The upper of two frames tilts by 1.4° about two hinges, and a pair of these parts forms its half of each. From the pin's axis, z is up and y points toward the frame. The frame offers an upright steel face at y = 70, from z = 140 to 330. The 40 mm pin also passes through the lower frame's eye, which is 30 mm thick, with a 55 mm radius, and sits between the pair with 41 mm of room. The pin is held endways by a 6 mm plate on two M8 bolts, at z = 32 and 22 mm to each side. Splitting a joint presses each part upward with up to 35 kN, two million times. The yearly need is 48.

The force runs up from the pin and must step 70 mm sideways to the frame. A flat plate in that plane does it. I cut it from 25 mm S355, weld it on, and then bore the pair in line so that one straight pin fits both.

Round the pin the plate has a 55 mm radius, the same as the eye it works beside. Bearing pressure is 35 kN on 40 x 23 mm, or 38 N/mm², with the 1 mm chamfers taken off.

The root meets the frame from z = 142 to 242. There 35 kN x 70 mm bends a 25 x 100 mm section to 59 N/mm². The outer edge slopes in toward the root's top, where less load is left to carry.

A square edge at the root would take only fillet welds, and these would not last. The frame's face ends 2 mm below the root, so no fillet fits round the lower end, where the pull is greatest. Two fillets of 10 mm throat along the 100 mm would see 74 N/mm², and a fillet's root bears about 36 for two million loads. So I bevel this edge at 45° from both faces, down to a 2 mm land. It is welded right through, its root gouged clean from the second side, and the weld's lower end is ground flush. The 59 N/mm² then stands against about 71.

Only 41 mm lies between the pair, too little for a MAG torch. One plate is therefore welded on both sides before the other is set. The other's inner groove is filled first, with stick electrodes from the root's top, and then gouged and filled from outside.

Both plates of a pair get the M8 threads, though only the outer one holds the keeper. One part then fits all four places.

The part in build123d (millimetres):

```python
"""Hinge cheek."""

from collections import namedtuple
from build123d import *

Section = namedtuple("Section", "w h wall")
Ram = namedtuple("Ram", "bore rod stroke tube pin eye width neck base piston gland")
Z = Vector(0, 0, 1)
STANDING = (Align.CENTER, Align.CENTER, Align.MIN)
BEAM = Section(250, 250, 12)
BEAM_Y = 590
BEAM_FACE = BEAM_Y + BEAM.w / 2
DOUBLER = (220, 190, 20)
HINGE_Y = 805  # hinges on the far side
LUG_T = 25
HINGE_R = 55
HINGE_ROOT = (142, 242)
LUG_REACH = HINGE_Y - BEAM_FACE - DOUBLER[2]
WELD_LAND = 2  # left between the root's two bevels
KEEPER_HOLES = [(17, 22), (17, -22)]
KEEPER_BITE = 5
SPLIT_RAM = Ram(80, 45, 40, 95, 40, 80, 30, 70, 40, 60, 85)


def at(point, z=Z, x=None):
    """The place at a point whose own z and x point as given."""
    return Location(Plane(origin=point, z_dir=z, x_dir=x))


def shifted(points, by):
    return [(x + by[0], y + by[1]) for x, y in points]


def boss(points, way, d, length, mode=Mode.ADD):
    with Locations(*[at(p, way) for p in points]):
        Cylinder(d / 2, length, align=STANDING, mode=mode)


def drill(points, way, d, depth):
    boss(points, way, d, depth, Mode.SUBTRACT)


def keeper_holes(pin):
    return shifted(KEEPER_HOLES, (pin / 2 - KEEPER_BITE, 0))


def hinge_plate(thickness, bore):
    """Pin at the origin, along z; x points up and y toward the frame, which the weld root meets at y = LUG_REACH."""
    near, far = HINGE_ROOT
    with BuildPart() as part:
        with BuildSketch():
            with BuildLine():
                Polyline((0, -HINGE_R), (near, -HINGE_R), (far, LUG_REACH - 30), (far, LUG_REACH), (near, LUG_REACH), (near - 30, HINGE_R), (0, HINGE_R))
                ThreePointArc((0, HINGE_R), (-HINGE_R, 0), (0, -HINGE_R))
            make_face()
            Circle(bore / 2, mode=Mode.SUBTRACT)
        extrude(amount=thickness / 2, both=True)
        chamfer(part.edges().filter_by(GeomType.CIRCLE).sort_by(SortBy.RADIUS)[:2], 1)
    return part.part


with BuildPart() as cheek:
    add(hinge_plate(LUG_T, SPLIT_RAM.pin))
    drill([(x, y, LUG_T / 2) for x, y in keeper_holes(SPLIT_RAM.pin)], -Z, 8, LUG_T)
    for side in (1, -1):  # the root is bevelled at 45 degrees from both faces, and welded right through
        split(bisect_by=Plane((0, LUG_REACH, side * WELD_LAND / 2), z_dir=(0, -1, -side)))

result = cheek.part
```
